In a robot hand, a servo horn moves each finger through a short push rod with a snap-on ball link at either end. We buy the links; you design what joins them.

A link measures 13 mm from the ball's centre to its end face, which is 4.6 mm across. In that face is a hole for an M2 thread, 7 mm deep, with the first millimetre opened out to 2.2 mm. The balls must stand 34 mm apart on every rod, without measuring at assembly, because the horn's angles at the finger's two stops depend on it.

A stalled servo pushes and pulls with 29 N. The rod is in plain view on the back of the hand, indoors. Four go into each hand, so 800 a year.

The length has to come right by itself, which rules out plain threaded rod: its links could stop anywhere. I turn a middle with two shoulders, 34 - 2 x 13 = 8 mm apart. Each link is screwed on until its face meets the shoulder, and one is then turned back by half a turn at most, to line up with its ball. At a pitch of 0.4 mm the balls stand 34 mm apart within 0.2 mm.

The studs are M2 and 6 mm long, which leaves 1 mm free at the bottom of the link's hole. Their first millimetre has no thread, because a die can't cut up to a shoulder, and the opened mouth of the link clears it. At 29 N the thread's 2.07 mm² carries 14 MPa.

The middle is 4 mm in diameter, a little under the link's end face, and gives a shoulder 1 mm wide all round. Free-cutting brass turns cleanly in two set-ups, one for each stud, and needs no coating indoors. Small chamfers start the threads.

The part in build123d (millimetres):

```python
"""Finger rod."""

from build123d import *

LINK_L = 13
ROD_D = 4
ROD_THREAD = 6
ROD_EDGE = 0.3
FINGER_ROD = 34
UP = (Align.CENTER, Align.CENTER, Align.MIN)
centres = FINGER_ROD

middle = centres - 2 * LINK_L
with BuildPart() as part:
    with Locations((0, 0, -ROD_THREAD)):
        Cylinder(2 / 2, middle + 2 * ROD_THREAD, align=UP)
    chamfer(part.edges().filter_by(GeomType.CIRCLE), ROD_EDGE)
    Cylinder(ROD_D / 2, middle, align=UP)

result = part.part
```
